Below each motor of a spraying quadcopter a spray head of about 0.3 kg hangs on an upright tube, 20 mm outside and 17 inside, and one piece must fix that tube to the underside of the motor's clamp. The clamp's face is 64 mm long and 24 wide, split lengthwise by a 2 mm slit, with blind M4 threads 8 mm deep at (14.5, 6.5) and (-14.5, -6.5) from the tube's axis, x along the slit. The tube starts 6 mm below that face, has a 4.1 mm cross hole through its -y wall only, 15 mm below the face, and on its +x side a 10 mm side hole for a cable 32 mm below the face, whose grommet has a lip 13 mm across that must stay free. Fertiliser and pesticide run over the joint daily; 2,000 pieces a year.

With 0.3 kg to carry, chemicals matter more than strength. Acetal stands them without a coating and cuts quickly, so the piece is turned from bar, 44 mm across.

The cable's grommet sets the height. Its lip begins 25.5 mm below the clamp, so the hanger ends at 24 mm. Within that, the tube gets a socket 18 mm deep, with 0.06 mm of play on its diameter. A 17 mm opening above leaves a shoulder that the tube's end meets.

An M4 screw from the side passes the tube's cross hole, so the tube can neither drop nor turn. Its thread is cut in the hanger's own wall, about 12 mm thick.

The two fixing screws stand on opposite sides of the clamp's slit. They go in after the clamp is closed, and their 4.5 mm holes allow for where its halves end up. Counterbores 8 mm wide and 18 mm deep leave 6 mm of acetal under the heads, so short M4 x 12 screws reach the threads. About 1.9 mm of wall remains between counterbore and socket.

CAD program (CadQuery, mm):

```python
"""Nozzle hanger, the way up that it hangs. Z is the tube's axis, X runs along the clamp's slit, and the clamp's face lies at z = -34."""

import cadquery as cq

CLEAR = {3: 3.4, 4: 4.5, 5: 5.5, 6: 6.6}
LUG_Z = -34
HANGER_D, HANGER_H, HANGER_SCREWS = 44, 24, (14.5, 6.5)
STEM_D = 20
STEM_WALL = 1.5
STEM_Z = (-162, -40)
SIDES = (1, -1)

LEAD_IN = 0.5
HANGER_Z = LUG_Z - HANGER_H
HANGER_SEAT = 6
HANGER_SCREW_SPOTS = [(side * HANGER_SCREWS[0], side * HANGER_SCREWS[1]) for side in SIDES]
HANGER_BORE_AT, HANGER_BORE_D, HANGER_BORE_DEPTH = (0, -HANGER_D / 2, HANGER_Z + 9), 4, 13
HANGER_PROFILE = [(HANGER_D / 2 - 2, HANGER_Z), (HANGER_D / 2, HANGER_Z + 2), (HANGER_D / 2, LUG_Z)]
HANGER_INSIDE = [
    (STEM_D / 2 - STEM_WALL, LUG_Z),
    (STEM_D / 2 - STEM_WALL, STEM_Z[1]),
    (STEM_D / 2 + 0.03, STEM_Z[1]),
    (STEM_D / 2 + 0.03, HANGER_Z + LEAD_IN),
    (STEM_D / 2 + LEAD_IN, HANGER_Z),
]
COUNTERBORE_D = 8

hanger = (
    cq.Workplane("XZ")
    .polyline(HANGER_PROFILE + HANGER_INSIDE)
    .close()
    .revolve(360, (0, 0, 0), (0, 1, 0))
)

# Screw holes, counterbored from below
hanger = (
    hanger.copyWorkplane(cq.Workplane("XY", origin=(0, 0, HANGER_Z)))
    .pushPoints(HANGER_SCREW_SPOTS)
    .circle(COUNTERBORE_D / 2)
    .cutBlind(HANGER_H - HANGER_SEAT)
    .copyWorkplane(cq.Workplane("XY", origin=(0, 0, HANGER_Z)))
    .pushPoints(HANGER_SCREW_SPOTS)
    .circle(CLEAR[4] / 2)
    .cutBlind(HANGER_H)
)

# Tapped bore through the front wall
hanger = (
    hanger.copyWorkplane(cq.Workplane("XZ", origin=HANGER_BORE_AT))
    .circle(HANGER_BORE_D / 2)
    .cutBlind(-HANGER_BORE_DEPTH)
)

result = hanger
```
